The valve's drive spindle makes a quarter turn between two pipe routes. We need a cap on its top that shows a fitter which way it stands and covers the washers and circlip round it.

Heights are from the spindle's top end, downward. The spindle is 21.9 mm in diameter, with a 1 mm chamfer on top. Two flats, 16 mm apart, end on shoulders at 11 mm. From there a groove 1.3 mm wide runs upward, with a floor diameter of 21 mm. The drive slot in the end face must stay open.

The housing's top lies at 20 mm. Washers and circlip stand 2.7 mm above it, within 32 mm diameter. A fixed bracket leaves 53 mm across, centred on the spindle. It bridges the spindle 10 mm above its end, is open on two opposite sides and goes on after the cap.

The cap must go on by hand, without tools, and turn with the spindle. The room is at 0 to 50 °C, dusty and hosed down. We build 3,000 a year.

A light cover that clips on and carries marks suits a moulding, so this is black ABS with walls of about 2 mm.

The hub has the spindle's two flats, 16.2 mm apart, so the cap can't slip round. It lands on the shoulders at the foot of the flats. A 1 mm bead at its lower end, 21.2 mm across, springs over the 21.9 mm spindle and into the groove. That end hangs free from the roof, so it can spread. The hole above the bead is open to the top, so the mould forms the bead without a slide.

The skirt is 45 mm across, which leaves 4 mm to the bracket on each side. It ends 1 mm above the housing and covers washers and circlip. The spindle stands 0.5 mm out of the roof, with its slot free.

The upper part is a cone, so its marks can be seen slantwise through the bracket's two open sides. From straight above, the bracket hides them. Two opposite pointers, each with five ticks 10 degrees apart, are sunk about 0.3 mm and open upward for the mould. On one route they face the bracket's open sides. On the other they face its legs, and the fitter must look in obliquely past a leg's edge to see one.

CAD program (CadQuery, mm):

```python
"""Indicator cap. z points up from the skirt's lower edge, 19 mm below the spindle's top end."""

import math

import cadquery as cq

SPINDLE_D = 22
DRIVE_AF = 16

INDICATOR_H, INDICATOR_HUB, BEAD_D, BEAD_H = 18.5, 8, 21.2, 1


def turned(points):
    """A half section (r, z) revolved about z."""
    return cq.Workplane("XZ").polyline(points).close().revolve(360, (0, 0, 0), (0, 1, 0))


def two_flats(wp, d, af):
    """A circle with two flats, drawn on the workplane."""
    x, r = af / 2, d / 2
    y = math.sqrt(r**2 - x**2)
    return (
        wp.moveTo(x, -y)
        .lineTo(x, y)
        .threePointArc((0, r), (-x, y))
        .lineTo(-x, -y)
        .threePointArc((0, -r), (x, -y))
        .close()
    )


# a pointer and five ticks on each side
pointer = cq.Workplane("XY").polyline([(3, 16.2), (0, 19.2), (-3, 16.2)]).close().extrude(INDICATOR_H)
ticks = (
    cq.Workplane("XY")
    .polarArray((19.9 + 21.2) / 2, 70, 40, 5)
    .rect(21.2 - 19.9, 0.6)
    .extrude(INDICATOR_H)
)
marks = pointer.union(ticks)
marks = marks.union(marks.rotate((0, 0, 0), (0, 0, 1), 180))
marks = marks.cut(turned([(0, 0), (21.8, 0), (21.8, 7.5), (15, INDICATOR_H), (0, INDICATOR_H)]))

cap = (
    turned([(0, 0), (22.5, 0), (22.2, 7.5), (15.4, INDICATOR_H), (0, INDICATOR_H)])
    .faces(">Z")
    .edges()
    .fillet(1)
)
cap = cap.cut(marks)
cap = cap.cut(turned([(0, 0), (20.5, 0), (20.2, 7), (14.2, INDICATOR_H - 2), (0, INDICATOR_H - 2)]))

hub = two_flats(
    cq.Workplane("XY", origin=(0, 0, INDICATOR_H - 1)), SPINDLE_D + 3.6, DRIVE_AF + 3.6
).extrude(INDICATOR_HUB - (INDICATOR_H - 1), taper=0.6)

# snaps into the spindle's groove
bead = two_flats(
    cq.Workplane("XY", origin=(0, 0, INDICATOR_HUB)), BEAD_D, DRIVE_AF + 0.2
).extrude(BEAD_H)

# the bore widens upwards by the draft
bore_h = INDICATOR_H - INDICATOR_HUB - BEAD_H
widening = 2 * bore_h * math.tan(math.radians(0.6))
bore = two_flats(
    cq.Workplane("XY", origin=(0, 0, INDICATOR_HUB + BEAD_H)), SPINDLE_D + 0.1, DRIVE_AF + 0.2
).workplane(offset=bore_h)
bore = two_flats(bore, SPINDLE_D + 0.1 + widening, DRIVE_AF + 0.2 + widening).loft(combine=False)

result = cap.union(hub).cut(bead).cut(bore)
```
